Design the drum that links a shower's handle to its thermostat and carries the safety button. 3,000 a year; visible, sprayed daily, 3 N m.

Datum: the spindle's Ø12 shoulder, outward positive.
- Spindle: 24 serrations Ø9.5/8.3, up to +7.5; end tapped M4.
- Fixed stop: Ø40, from −7 to −0.5.
- Splash ring in the surrounding cover: rubs on Ø47 at −5; cover's front at −2.
- Button: Ø5.85 × 13, radial at +6, pointing left, tip at radius 28.5; pressed in 3.5. A spring Ø5.5 × 9 sits behind it.
- Catch pin in the button: Ø3, parallel to the axis, from −3.7 to +8.3, centre at radius 18.5, pressed 15. The drum must stop it at both ends and back it sideways.
- Handle: hexagon socket 8.1 across flats, 8.5 deep, its end at +14. Its set screw presses from below, at +18. An M4 cap screw head fits inside, above +22.

The drum is turned from C360 bar, broached and milled, then polished and plated. Outside it is Ø47, to suit the splash ring, and 24 mm long. The skirt's Ø41 bore clears the fixed stop by 0.5 mm and leaves a 3 mm wall.

The skirt's floor rests on the spindle's shoulder. Behind the 8 mm of serrations lies 2 mm of room for the broach's chips. One M4 screw through the spigot holds the drum on.

The button's bore is Ø6 and ends at radius 6.5, where its floor seats the spring and leaves 1.7 mm to the serrations. A slot 3.4 wide and 6.5 long opens from the skirt into that bore. Its ends stop the pin after 3.5 mm either way, and its sides back the pin when it hits the stop.

The spigot is a hexagon of 8 mm across flats, 8 long, with one flat facing down for the set screw. At 3 N m it sees about 33 MPa in shear.

The model, in FreeCAD:

```python
"""Override.

Z points outward from the skirt's open end, and y up; the brief's datum, the spindle's shoulder, lies at z = 10.
"""

import FreeCAD as App
import Part
from FreeCAD import Vector
from math import cos, radians, sin

EDGE_R = 0.5  # on the drum's front edge
OVERRIDE_D = 47
OVERRIDE_L = 24
SKIRT_BORE, SKIRT_L = 41, 10
SPIGOT_AF, SPIGOT_L, SPIGOT_HOLE = 8, 8, 4.3
BUTTON_HOLE, BUTTON_L, BUTTON_TIP, BUTTON_Z = 6, 13, 28.5, 16
BUTTON_TRAVEL = 3.5
CATCH_D = 3
CATCH_R = 18.5
CATCH_SLOT = 3.4
SPRING_L = 9
SPRING_SEAT = BUTTON_TIP - BUTTON_L - SPRING_L
SPINDLE_SPLINE = (9.5, 8.3, 24)
SPLINE_L = 8
SPLINE_PLAY = 0.1
CHIP_ROOM = 2
LEAD_IN = 0.6


def disc(d, z0, z1):
    """A cylinder between two levels."""
    return Part.makeCylinder(d / 2, z1 - z0, Vector(0, 0, z0))


def prism(points, z0, z1):
    """A prism on a closed outline between two levels."""
    corners = [Vector(x, y, z0) for x, y in points]
    outline = Part.makePolygon(corners + corners[:1])
    return Part.Face(outline).extrude(Vector(0, 0, z1 - z0))


def edges_at(shape, z):
    """The edges that lie at one level."""
    return [e for e in shape.Edges if all(abs(v.Z - z) < 1e-6 for v in e.Vertexes)]


def polar(r, angle):
    return r * cos(radians(angle)), r * sin(radians(angle))


def serration(spline, play=0):
    tip, root, teeth = spline
    return [polar(((tip, root)[i % 2] + play) / 2, 180 * i / teeth) for i in range(2 * teeth)]


override = disc(OVERRIDE_D, 0, OVERRIDE_L)
override = override.makeFillet(EDGE_R, edges_at(override, OVERRIDE_L))
override = override.makeChamfer(LEAD_IN, edges_at(override, 0))
spigot = prism(
    [polar(SPIGOT_AF / 2 / cos(radians(30)), 60 * i) for i in range(6)],
    OVERRIDE_L, OVERRIDE_L + SPIGOT_L,
)
splines = prism(serration(SPINDLE_SPLINE, SPLINE_PLAY), SKIRT_L, SKIRT_L + SPLINE_L)
override = (
    override.fuse(spigot)
    .cut(disc(SKIRT_BORE, 0, SKIRT_L))
    .cut(disc(SPIGOT_HOLE, 0, OVERRIDE_L + SPIGOT_L))
    .cut(disc(SPINDLE_SPLINE[1] + 2 * SPLINE_PLAY, 0, SKIRT_L + SPLINE_L + CHIP_ROOM))
    .cut(splines)
)

# bore for the button, and the slot that stops its catch pin at both ends
button_bore = Part.makeCylinder(
    BUTTON_HOLE / 2, OVERRIDE_D - SPRING_SEAT, Vector(-OVERRIDE_D, 0, BUTTON_Z), Vector(1, 0, 0)
)
slot_x = BUTTON_TRAVEL / 2 - CATCH_R
slot_r = CATCH_SLOT / 2
slot_half = (BUTTON_TRAVEL + CATCH_D) / 2 - slot_r  # from the middle to an end's centre
x0, x1 = slot_x - slot_half, slot_x + slot_half
slot_outline = Part.Wire([
    Part.LineSegment(Vector(x0, -slot_r, SKIRT_L), Vector(x1, -slot_r, SKIRT_L)).toShape(),
    Part.Arc(
        Vector(x1, -slot_r, SKIRT_L), Vector(x1 + slot_r, 0, SKIRT_L), Vector(x1, slot_r, SKIRT_L)
    ).toShape(),
    Part.LineSegment(Vector(x1, slot_r, SKIRT_L), Vector(x0, slot_r, SKIRT_L)).toShape(),
    Part.Arc(
        Vector(x0, slot_r, SKIRT_L), Vector(x0 - slot_r, 0, SKIRT_L), Vector(x0, -slot_r, SKIRT_L)
    ).toShape(),
])
catch_slot = Part.Face(slot_outline).extrude(Vector(0, 0, BUTTON_Z - SKIRT_L))

result = override.cut(button_bore).cut(catch_slot).removeSplitter()
Part.show(result)
```
